Inside the profile of a linear axis, one part joins four ball carriages, each 32 mm wide with four M3 threads on 25 x 25 mm, only 4 deep; their tops are 27.5 mm above the profile's underside, from which all heights here count, and their centres 54.25 mm along and 26.5 mm across from the middle. The chamber is 90 mm wide up to 32 mm high and narrows to a 68 mm opening from 37 mm up; in it the part must meet a slide body at 42.6 mm, fixed by M4 screws at 20 and 46 mm along and 25.5 mm across and by two 4 mm dowels, both on one side, 33 mm either way along and 25.5 mm across, and leave a space 37.6 mm wide and from 31.2 mm up for belt clamps. It passes on 200 N m of yaw or 4,092 N sideways, feeds grease from the slide body to a hole in the middle of each carriage's top, holds strip guides by M3 screws at 68 and 24.3 mm, and 2,000 are needed a year.

The way up is narrower than the carriages, so the part becomes a flat plate with two ribs. That section is constant over its 180 mm, which makes it an extrusion in 6063-T6, with seats and ribs milled.

The plate is 86 mm wide and 5 mm thick at its edges, where the outer carriage screws sit below the profile's lips. The ribs are 13 mm wide and stand right over the carriages' centres, so vertical loads go straight up. They are 38 mm apart, which leaves room for the belt clamps, and the inner screw heads are sunk into the floor between them.

Screws in 4 mm of thread can't be relied on alone for side loads. A keel, 21 mm wide and 2 deep, lies between the carriages, and they bear against its sides. Seats and keel are cut in one setting, so all four carriages line up. Two 2.5 mm holes through each rib lead grease down.

The part in build123d (millimetres):

```python
"""Carriage plate. Joins the four carriages, whose outer screws lie under the profile's lips. Origin under the plate's middle, at the height of the profile's underside; x runs along the profile, z up."""

import math
from build123d import *

SIDES = (1, -1)
UP = (Align.CENTER, Align.CENTER, Align.MIN)
PITCH = {3: 0.5, 4: 0.7, 5: 0.8}
CLEAR = {3: 3.4, 4: 4.5}  # ISO 273, medium
DOWEL_D, DOWEL_L = 4, 12  # ISO 2338
DOWEL_PRESS = DOWEL_D - 0.02
RAIL_Y = 26.5
RAIL_Z = 11.5
CARRIAGE_X = 54.25
CARRIAGE_W = 32
CARRIAGE_H = 16
BLOCK_PITCH = 25
PLATE_Z, PLATE_W, PLATE_T = RAIL_Z + CARRIAGE_H, 86, 5
KEEL_W, KEEL_H = 2 * RAIL_Y - CARRIAGE_W, 2  # the carriages lie against its two sides
NECK_W, NECK_Z = 64, 42.6  # over its two ribs, on which the slide body stands
TUNNEL_W, TUNNEL_Z = 38, 31  # between the ribs, for the belt clamps
CARRIAGE_XS = [end * CARRIAGE_X + way * BLOCK_PITCH / 2 for end in SIDES for way in SIDES]
OUTER_SCREWS, INNER_SCREWS = ([(x, side * (RAIL_Y + way * BLOCK_PITCH / 2)) for side in SIDES for x in CARRIAGE_XS[::side]] for way in SIDES)
INNER_SINK_D = 6.2
INNER_SINK = 1.7
RIB_Y = (TUNNEL_W + NECK_W) / 4
SLIDE_SCREWS = [(side * x, side * RIB_Y) for side in SIDES for x in (-46, -20, 20, 46)]
SLIDE_THREAD = 10.5
SLIDE_DOWELS = [(end * 33, RIB_Y) for end in SIDES]
SLIDE_L = 180
GREASE_X = CARRIAGE_X
GREASE_D = 2.5  # passage down through the plate into each carriage
RAMP_SCREW_X = 68
RAMP_SCREW_Y = 24.3
RAMP_SCREW_L = 8


def mirrored(half):
    """A closed outline from its right half."""
    return half + [(-a, b) for a, b in half[::-1] if a]


def bore(at, along, d, deep, point=False):
    """Sinks a plain hole into the part in hand; point: it ends in a drill's cone."""
    with Locations(Plane(at, z_dir=along)):
        Cylinder(d / 2, deep, align=UP, mode=Mode.SUBTRACT)
        if point:
            with Locations((0, 0, deep)):
                Cone(d / 2, 0, d / 2 * math.tan(math.radians(20)), align=UP, mode=Mode.SUBTRACT)


def tap_drill_depth(size, deep):
    return deep + 3 * PITCH[size]


def tapped(at, along, size, deep):
    """A blind metric thread with its tap drill."""
    bore(at, along, size - PITCH[size], tap_drill_depth(size, deep), point=True)
    bore(at, along, size, deep)


def plate_section(stock=0.0):
    """The extrusion; stock is what it leaves on the carriages' seats, the keel's sides and the ribs for milling."""
    keel, seat, top = KEEL_W / 2 + stock, PLATE_Z - stock, NECK_Z + stock
    half = [(keel, PLATE_Z - KEEL_H), (keel, seat), (PLATE_W / 2, seat), (PLATE_W / 2, PLATE_Z + PLATE_T), (NECK_W / 2, PLATE_Z + PLATE_T), (NECK_W / 2, top), (TUNNEL_W / 2, top), (TUNNEL_W / 2, TUNNEL_Z)]
    with BuildSketch() as section:
        Polygon(*mirrored(half), align=None)
        fillet([v for v in section.vertices() if PLATE_Z + 0.1 < v.Y < NECK_Z - 0.1], 0.5)
    return section.sketch


down = (0, 0, -1)
with BuildPart() as plate:
    extrude(Plane.YZ * plate_section(), amount=SLIDE_L / 2, both=True, dir=(1, 0, 0))
    with Locations(*[(x, y, PLATE_Z + PLATE_T) for x, y in OUTER_SCREWS]):
        Hole(CLEAR[3] / 2, PLATE_T)
    with Locations(*[(x, y, TUNNEL_Z) for x, y in INNER_SCREWS]):
        CounterBoreHole(CLEAR[3] / 2, INNER_SINK_D / 2, INNER_SINK)
    for x, y in SLIDE_SCREWS:
        tapped((x, y, NECK_Z), down, 4, SLIDE_THREAD)
    for x, y in SLIDE_DOWELS:
        bore((x, y, NECK_Z), down, DOWEL_PRESS, DOWEL_L / 2)
        bore((x, y, NECK_Z), down, DOWEL_D - 0.2, DOWEL_L / 2 + 1, point=True)
    for end in SIDES:
        for side in SIDES:
            bore((end * GREASE_X, side * RAIL_Y, NECK_Z), down, GREASE_D, NECK_Z - PLATE_Z)
            tapped((end * RAMP_SCREW_X, side * RAMP_SCREW_Y, NECK_Z), down, 3, RAMP_SCREW_L)

result = plate.part
```
